- Leads a filter on to its seat when a fitter slides it in from the front, at arm's length and half out of sight. One on each side; 4,000 a year.
- Datum: middle of the seated filter, top of the deck that it sits on.
- Filter: 1118 mm wide, 508 mm front to back, 76 mm high, 6 kg. A 6 mm foam gasket, 20 mm wide, is stuck under its edge.
- The gasket must land within 3 mm of its place, sideways and to the rear.
- Room on the deck: 39 mm beside the filter, 7 mm behind it, and 85 mm upwards.
- The front must stay open.
- Load: a push by hand.
- Welded stainless enclosure, gassed before filter changes.

An L of 1.5 mm 304 with a flared front end, laser cut and bent twice, does both jobs. The 510 mm leg runs along the filter's side; the 40 mm leg turns in behind its corner and is the stop.

The long leg stands 2 mm off the filter and the stop 1 mm, both inside the 3 mm allowed. Once between the strips, the filter slides freely, and the gasket stays on its seat.

Getting it between them is the harder part. A filter that arrives more than 2 mm off centre would butt against a leg that is straight to its front end, and the edge could tear the foam. So the front 25 mm of the long leg are bent outwards by 10 mm: they catch a filter up to 12 mm off, and take 13.4 mm of the 39 mm beside it.

At 20 mm high the strip reaches past the uncompressed gasket and still meets 14 mm of the rigid frame, so it is the frame that rubs and not the foam. The stop takes 2.5 mm of the 7 mm behind the filter, bend included.

The strip is symmetrical about its mid-height, so the same piece, turned over, fits the other side.

CAD program (CadQuery, mm):

```python
"""Filter guide. Leads the supply filter on to its seat, and stops it there.

The right-hand one; z = 0 is the strip's mid-height, 10 mm above the deck.
"""

import cadquery as cq

T = 1.5
SEAL = 20
SUPPLY = (1118, 508, 76)
LEAD_IN = 25, 10  # the long leg's front end: along the filter, outwards

x, y = SUPPLY[0] / 2 + 2, SUPPLY[1] / 2 + 1
run, out = LEAD_IN
length = (run**2 + out**2) ** 0.5
bend = run - y + T * (length - run) / out  # where the lead-in starts on the outer face
guide = (
    cq.Workplane("XY")
    .workplane(offset=-SEAL / 2)
    .polyline([(x - 40, y), (x, y), (x, run - y), (x + out, -y),
               (x + out + T * run / length, T * out / length - y), (x + T, bend), (x + T, y + T), (x - 40, y + T)])
    .close()
    .extrude(SEAL)
)

# inside and outside radii of the stop's fold, then of the lead-in's
for corner, radius in (((x, y), T), ((x + T, y + T), 2 * T), ((x + T, bend), T), ((x, run - y), 2 * T)):
    guide = guide.edges("|Z").edges(cq.selectors.NearestToPointSelector((*corner, 0))).fillet(radius)

result = guide
```
